A drone's landing leg hangs from its arm by two split rings, and this is the upper half of a ring. The arm is a carbon tube 40 mm across. The lower half has M3 threads 24 mm to each side of the tube's axis; they start 0.5 mm below the axis and are 9 mm deep. The screws are M3 x 20.

Two side plates with inner faces 64 mm apart run past both rings. They are 4 mm thick, have 3.4 mm holes 7 mm above the axis for M3 x 10 screws, and must be tied to this half too. When the aircraft stands on two feet, the tube pushes the inboard ring's upper half upward with 1.5 kN. The ring must grip without crushing the tube, and come off for service. We make 240 a year.

Under load this half works as a strap over the tube. I mill it from 6061, 7 mm wide, with an arch 3.5 mm thick. Two sides of 24.5 mm² carry 1.5 kN at about 31 MPa.

It stops 0.5 mm above the axis, so there is 1 mm between the halves and the screws draw the ring onto the tube before the faces meet. The lugs' tops are 13 mm above the axis. A 20 mm screw then reaches 7 mm below the axis, which gives 6.5 mm of thread in the lower half.

The lugs end 64 mm apart, flush with the side plates. An M3 thread in each end runs 6.3 mm inward and breaks into the clamp screw's hole, so the tap has a way out. The side screws enter 6 mm, which leaves 0.5 mm to the clamp screw. The side screws go in last, once the ring is tight and the cap has found its height. A 3.5 mm radius joins arch and lug.

The part in OpenSCAD (millimetres):

```openscad
// Leg cap. The upper half of a leg's ring. The side plates are screwed to it once the ring is drawn tight.
//
// The origin is on the tube's axis; y is up and z runs along the arm.

$fn = 96;

CLEAR_3 = 3.4;
TUBE_D = 40;
CLAMP_T = 7;
CLAMP_R = 23.5;
CLAMP_LUG = 13;
CLAMP_SLIT = 0.5;
CLAMP_SCREW = 24;
CLAMP_CORNER = 3.5;
KNEE_W = 64;
CAP_SCREW_Z = 7;
eps = 0.01;

// Half a clamp ring with a lug at each side, above the tube's axis.
module clamp_half(lug, corner, width) {
    intersection() {
        difference() {
            offset(r = -corner) offset(delta = corner) {
                circle(r = CLAMP_R);
                square([width, 2 * lug], center = true);
            }
            circle(d = TUBE_D);
        }
        translate([-width, CLAMP_SLIT]) square([2 * width, width]);
    }
}

difference() {
    linear_extrude(height = CLAMP_T, center = true)
        clamp_half(CLAMP_LUG, CLAMP_CORNER, KNEE_W);

    for (x = [-CLAMP_SCREW, CLAMP_SCREW])
        translate([x, CLAMP_LUG + eps, 0])
            rotate([90, 0, 0])
                cylinder(h = CLAMP_LUG + eps, d = CLEAR_3);

    // M3, through to the clamp screw's hole
    for (way = [1, -1])
        translate([way * CLAMP_SCREW, CAP_SCREW_Z, 0])
            rotate([0, 90 * way, 0])
                cylinder(h = KNEE_W / 2 - CLAMP_SCREW + eps, d = 3);
}
```
